At the tail of a hollow milling spindle, a collar must keep the spring-loaded drawbar in. It also gives the release cylinder something to pull against. Positions are measured from the shaft's end face.

- Shaft: thread M48 × 1.5 on the last 12 mm; ground seat, 50 mm across, from 15 mm forward; bore 40 mm.
- Clamp ring on the shaft: ends 19.5 mm forward.
- Drawbar: up to 16 mm thick here, passes through and slides 6.5 mm. With no tool in, its nut, 24 mm across flats, stops level with the shaft's end under 7.2 kN.
- Cylinder: pushes the drawbar with 16 kN, and its jaws may hook behind the collar to take the reaction.
- When released, the drawbar's tip stands 16.5 mm out. The cylinder must still reach it.
- 6,000 rpm: the collar must run true, stay tight and offer places for balancing weights.
- It has to pass a 120 mm bore.
- 600 a year.

The cylinder's jaws need a ledge, so the collar has a 70 mm neck and an 88 mm disc, 12 mm thick. With 16 kN spread round the rim, the disc bends at 16,000 × 9/(π × 70 × 12²/6) = 27 MPa. A 1.5 mm radius eases the corner. Plain C45, turned and blackened, is enough.

The collar screws up against the shaft's end. A thread alone does not centre well, so a 50.02 mm bore at the front runs onto the ground seat. About 9 mm of thread engages. Counting half of it as steel, 16 kN shears it at 16,000/(π × 48 × 4.5) = 24 MPa.

The end wall is 10 mm thick and stops the drawbar's nut. Its 17 mm hole lets the drawbar through, and the released tip still stands 6.5 mm clear of it.

Two brass-tipped M6 set screws in the neck lock the thread without marking it. Eight tapped 5 mm holes in the disc take balancing screws.

The part in FreeCAD (millimetres):

```python
"""Rear collar. Z runs rearward along the spindle's axis, and the shaft's end face lies at 409."""

import math

import FreeCAD as App
import Part
from FreeCAD import Vector

EDGE = 0.5
COLLAR_Z = 390
DISC_Z = 407
COLLAR_END_Z = 419
NECK_D = 70
DISC_D = 88
KEY_ANGLES = (0, 180)
PULLEY_SEAT_D = 50
TAIL_D = 48
PILOT_END_Z = 394
SHAFT_END_Z = 409
NECK_R = 1.5
DISC_CIRCLE, DISC_BALANCE, DISC_ANGLES = 79, 5, range(0, 360, 45)  # the built spindle is balanced to G1 with screws in these holes and in others at its front end
LOCK_SCREW = 6
LOCK_Z = 401.5
BAR_THREAD = 16


def plain(d, start, end, edge=EDGE):
    return [(d, start, edge), (d, end, edge)]


def chamfered(points):
    """A closed contour with its chamfers cut."""
    result = []
    for k, (d, z, *edge) in enumerate(points):
        for d1, z1, *_ in (points[k - 1], points[(k + 1) % len(points)]) if edge else ():
            share = edge[0] / math.hypot((d1 - d) / 2, z1 - z)
            result.append((d + (d1 - d) * share, z + (z1 - z) * share))
        if not edge:
            result.append((d, z))
    return result


def half_section(outside, inside):
    """The face that a turned piece is revolved from."""
    points = [Vector(d / 2, 0, z) for d, z in chamfered(inside[::-1] + outside)]
    return Part.Face(Part.makePolygon(points + points[:1]))


def rear(circle, z, angles):
    """Places on a face that looks toward the tail."""
    return [
        App.Placement(Vector(0, 0, 0), App.Rotation(Vector(0, 0, 1), a))
        * App.Placement(Vector(circle / 2, 0, z), App.Rotation())
        for a in angles]


def radial(d, z, angle):
    turn = App.Placement(Vector(0, 0, 0), App.Rotation(Vector(0, 0, 1), angle))
    return turn * App.Placement(Vector(d / 2, 0, z), App.Rotation(Vector(0, 1, 0), 90))


def circles(part, d, *stations):
    """The turned edges of that diameter at those stations."""
    return [
        e for e in part.Edges
        if isinstance(e.Curve, Part.Circle)
        and any(math.dist((2 * e.Curve.Radius, e.Curve.Center.z), (d, z)) < 0.01 for z in stations)]


def hole(place, radius, depth):
    """A drilled hole's cylinder, from its place down."""
    return Part.makeCylinder(radius, depth, Vector(0, 0, -depth)).transformed(place.toMatrix())


COLLAR_OUT = [(NECK_D, COLLAR_Z, EDGE), (NECK_D, DISC_Z), *plain(DISC_D, DISC_Z, COLLAR_END_Z)]
COLLAR_RELIEF = [(TAIL_D, SHAFT_END_Z - 3), (TAIL_D + 0.5, SHAFT_END_Z - 3), (TAIL_D + 0.5, SHAFT_END_Z)]
COLLAR_IN = [
    (PULLEY_SEAT_D + 0.02, COLLAR_Z, EDGE), (PULLEY_SEAT_D + 0.02, PILOT_END_Z + 1), (TAIL_D, PILOT_END_Z + 2), *COLLAR_RELIEF,
    *plain(BAR_THREAD + 1, SHAFT_END_Z, COLLAR_END_Z)]
LOCK_HOLES = [radial(NECK_D, LOCK_Z, a) for a in KEY_ANGLES]

collar = half_section(COLLAR_OUT, COLLAR_IN).revolve(Vector(0, 0, 0), Vector(0, 0, 1), 360)
collar = collar.makeFillet(NECK_R, circles(collar, NECK_D, DISC_Z))
holes = [hole(p, DISC_BALANCE / 2, COLLAR_END_Z - DISC_Z) for p in rear(DISC_CIRCLE, COLLAR_END_Z, DISC_ANGLES)]
holes += [hole(p, LOCK_SCREW / 2, NECK_D / 4) for p in LOCK_HOLES]
collar = collar.cut(holes)

result = collar
Part.show(result)
```
